- Carries a load port's air units, so that they can be fitted and piped on the bench and put in from the front as one.
- Datum: the panel's middle on the frame's side plate; x towards the tool, z up.
- Side plate: M4 threads at x ±68, z ±250. It is 10 thick and has two windows, both from x -53 to 162, at z -235 to -15 and z 15 to 235. A 5.5 mm hole at (-62, -62) takes the tip of a saddle's screw, which stands 1 out behind the panel.
- Filter regulator, 320 g: 4.5 mm holes at x ±38, z -140.
- Vacuum ejector, 80 g: 3.4 mm holes at x ±30, z 60.
- Valve manifold, about 0.5 kg with valves: 4.5 mm holes at x ±33, z 145 and 175.
- Cable-tie saddles, M3: (66, -215), (-62, -62), (62, -35), (-50, 80), (62, 110), (30, 228).
- Room: the side plate's front edge at x -82; a motor at x 99.8.
- Dry room air. 200 a year.

The units weigh about 0.9 kg together, and the side plate backs the panel. A flat sheet is therefore enough, with no folds to stiffen it. I cut it by laser from 3 mm galvanised steel, which needs no further coat in dry air.

Steel at this thickness takes M3 threads directly: 3 / 0.5 is six turns. The ejector and the six tie saddles screw straight into it, with nothing loose behind.

Regulator and manifold are held by M4 screws with nuts. All six nuts fall within the side plate's windows, so they have room although the panel lies flat against the plate. They are put on at the bench, before the panel goes in.

The sheet measures 156 x 520 mm, which is 10 mm beyond the corner screws each way. That keeps it 4 mm behind the side plate's front edge and about 22 mm clear of the motor. Four screws, reached from inside the frame, hold the whole unit.

CAD program (FreeCAD, mm):

```python
"""Air panel, drawn lying down: X is the brief's x and Y its z. The units sit on Z = 0; the face at Z = -3 lies on the side plate."""

import FreeCAD as App
import Part
from FreeCAD import Vector

MOUNT_T = 3
CLEARANCE = {2.5: 2.9, 3: 3.4, 4: 4.5, 5: 5.5, 6: 6.6, 8: 9}


def both(v, about=0):
    return about - v, about + v


def grid(us, vs):
    return [(u, v) for u in us for v in vs]


def around(centres, pattern):
    return [(a + u, b + v) for a, b in centres for u, v in pattern]


PANEL_SCREWS = grid(both(68), both(250))
REGULATOR_Z, EJECTOR_Z, MANIFOLD_Z = -140, 60, 160
REGULATOR_SCREWS_X = both(38)
EJECTOR_SCREWS_X = both(30)
MANIFOLD_SCREWS = grid(both(33), both(15))
TIES = {"air 1": (66, -215), "air 2": (-62, -62), "air 3": (-50, 80),
        "valves": (30, 228), "switches 1": (62, 110), "switches 2": (62, -35)}


def drill(piece, d, points, depth):
    return piece.cut([Part.makeCylinder(d / 2, depth, Vector(u, v, 0), Vector(0, 0, -1)) for u, v in points])


def clear(piece, m, points, depth):
    """Clearance holes for M screws."""
    return drill(piece, CLEARANCE[m], points, depth)


def tap_through(piece, m, points, depth):
    """M threads that run out into the open."""
    return drill(piece, m, points, depth)


def mounting_panel(screws):
    (left, under), (right, top), margin, corner_r = min(screws), max(screws), 10, 4
    panel = Part.makeBox(right - left + 2 * margin, top - under + 2 * margin, MOUNT_T,
                         Vector(left - margin, under - margin, -MOUNT_T))
    corners = [e for e in panel.Edges if e.BoundBox.ZLength > MOUNT_T / 2]
    panel = panel.makeFillet(corner_r, corners)
    return clear(panel, 4, screws, MOUNT_T)


p = mounting_panel(PANEL_SCREWS)
p = clear(p, 4, grid(REGULATOR_SCREWS_X, [REGULATOR_Z]), MOUNT_T)
p = clear(p, 4, around([(0, MANIFOLD_Z)], MANIFOLD_SCREWS), MOUNT_T)
p = tap_through(p, 3, grid(EJECTOR_SCREWS_X, [EJECTOR_Z]), MOUNT_T)
# M3 for the piece's tie saddles
p = tap_through(p, 3, TIES.values(), MOUNT_T)

result = p
Part.show(result)
```
